We need 500 nuts a year to set the end play of a hand-turned spindle. The nut runs on an M42 x 1 thread and draws an index plate onto a tight 44 mm seat. The plate's rear face ends up 7 mm from the spindle's end. A spring washer presses on that end and dishes under load, so the nut must stay short of it, and a part beside the washer limits the nut to 57 mm across.

A flat lock lies against the plate, its body 27.2 mm from the axis at the nearest. Its 3 mm wide finger, round at the tip, reaches in to 24.5 mm from the axis, and it can be screwed to any of five holes spaced 72° apart. End play must be adjustable to about 0.01 mm. In service the nut holds up to 1,000 N, in oil and some coolant.

Fine setting comes from the notches. One turn moves the nut 1 mm. Twenty-four notches are 15° apart, and the lock's holes at 72° each meet them at a different fifth of that pitch, so there are 120 settings of 0.008 mm.

The load is light for a 42 mm thread, so free-cutting 11SMnPb30 will do. Thread and bearing face are turned in one chucking, which keeps them square, and the notches are milled.

The nut is 6 mm thick, which leaves 1 mm to the spindle's end, and 54 mm across, which clears the lock's body by 0.2 mm. The notches are 3.3 mm wide for the 3 mm finger, with round floors 24.35 mm from the axis. They run through the full thickness, so the finger enters them close to the plate. They also take a hook spanner, but only with its nose ground to 3 mm: the usual one for 52 to 55 mm nuts is made for 5 mm slots.

The part in build123d (millimetres):

```python
"""Thrust nut."""

from build123d import *

DIVISIONS = 24
NUT_THREAD = 42
NUT_D, NUT_H, NOTCH_W, NOTCH_R = 54, 6, 3.3, 26  # notched for the lock and a hook spanner


def section(outside, inside=()):
    """Half section of a round piece; both outlines are (diameter, height), from the bottom up."""
    inside = inside or [(0, outside[0][1]), (0, outside[-1][1])]
    with BuildSketch(Plane.XZ) as half:
        Polygon(*[(d / 2, z) for d, z in [*outside, *reversed(inside)]], align=None)
    return half.sketch


def chamfered(d, length, edge):
    """Outline of a cylinder with both edges broken; a negative edge gives a bore."""
    return [(d - 2 * edge, 0), (d, abs(edge)), (d, length - abs(edge)), (d - 2 * edge, length)]


NUT_OUTSIDE, NUT_BORE = chamfered(NUT_D, NUT_H, 0.4), chamfered(NUT_THREAD, NUT_H, -0.2)

with BuildPart() as nut:
    revolve(section(NUT_OUTSIDE, NUT_BORE))
    with BuildSketch(), PolarLocations(NOTCH_R + 2, DIVISIONS):
        SlotCenterToCenter(4, NOTCH_W)
    extrude(amount=NUT_H, mode=Mode.SUBTRACT)

result = nut.part
```
